Design the mount that holds a rotary control behind the autoclave's curved front. The same mount serves the pressure switch and the timer, so 8,000 a year.

Take the shaft's axis as datum. The shell is 0.8 mm stainless, 142.7 mm inside radius, with its axis vertical. The control has a front plate 16 mm wide and 1.5 mm thick, with two 5.5 mm holes 28 mm above and below the shaft. M5 x 10 screws come from behind into square weld nuts, 4.2 mm high. The plate's front face must sit 12 mm behind the mount's seat on the shell. The shaft is 6 mm and passes through to a knob outside. There is 52 mm of free shell above the axis and 54 mm below. Users may push a knob with 50 N. The space is warm and can be damp.

A hat-shaped strip gives the 12 mm stand-off in one piece. It is 2 mm 304, which spot welds to the shell, and 8,000 a year justify a progressive die.

The strip stands upright and is only 16 mm wide, so its flat feet lie within 0.3 mm of the curved wall. It is 102 mm long, 51 mm each way from the shaft, and stays inside the free height.

The stand-off leaves room for the screws: with the 1.5 mm plate under their heads, the tips reach 8.5 mm, 3.5 mm short of the feet's plane. The nuts sit on the shell side over 7 mm holes. The shaft hole is 8 mm, so a 6 mm shaft runs clear by 1 mm.

A 50 N push pulls 25 N on each screw, 10 mm from the web: 250 N·mm. At the shaft hole, 8 mm of width remains, and the stress is 250 / (8 × 2² / 6) = 47 MPa.

CAD program (CadQuery, mm):

```python
"""Control bracket."""

import cadquery as cq

THICK = 2
NUT_HOLE = 7
TAB_W = 16
SHAFT_HOLE = 8
STANDOFF = 12
EAR_PITCH = 56

web = EAR_PITCH / 2 + 10
side = [
    (web + 13, STANDOFF),
    (web, STANDOFF),
    (web, THICK),
    (-web, THICK),
    (-web, STANDOFF),
    (-web - 13, STANDOFF),
]
other_side = [
    (-web - 13, STANDOFF - THICK),
    (-web - THICK, STANDOFF - THICK),
    (-web - THICK, 0),
    (web + THICK, 0),
    (web + THICK, STANDOFF - THICK),
    (web + 13, STANDOFF - THICK),
]


def is_bend(edge):
    return abs(edge.Center().y) < web + THICK + 1


def is_inside(edge):
    return THICK / 2 < edge.Center().z < STANDOFF - THICK / 2


# each bend has one thickness inside
body = cq.Workplane("YZ").polyline(side + other_side).close().extrude(TAB_W / 2, both=True)
body = body.edges("|X").filter(lambda e: is_bend(e) and is_inside(e)).fillet(THICK)
body = body.edges("|X").filter(lambda e: is_bend(e) and not is_inside(e)).fillet(2 * THICK)

shaft_hole = cq.Workplane("XY").circle(SHAFT_HOLE / 2).extrude(THICK)
nut_holes = (
    cq.Workplane("XY")
    .pushPoints([(0, -EAR_PITCH / 2), (0, EAR_PITCH / 2)])
    .circle(NUT_HOLE / 2)
    .extrude(THICK)
)

result = body.cut(shaft_hole).cut(nut_holes)
```
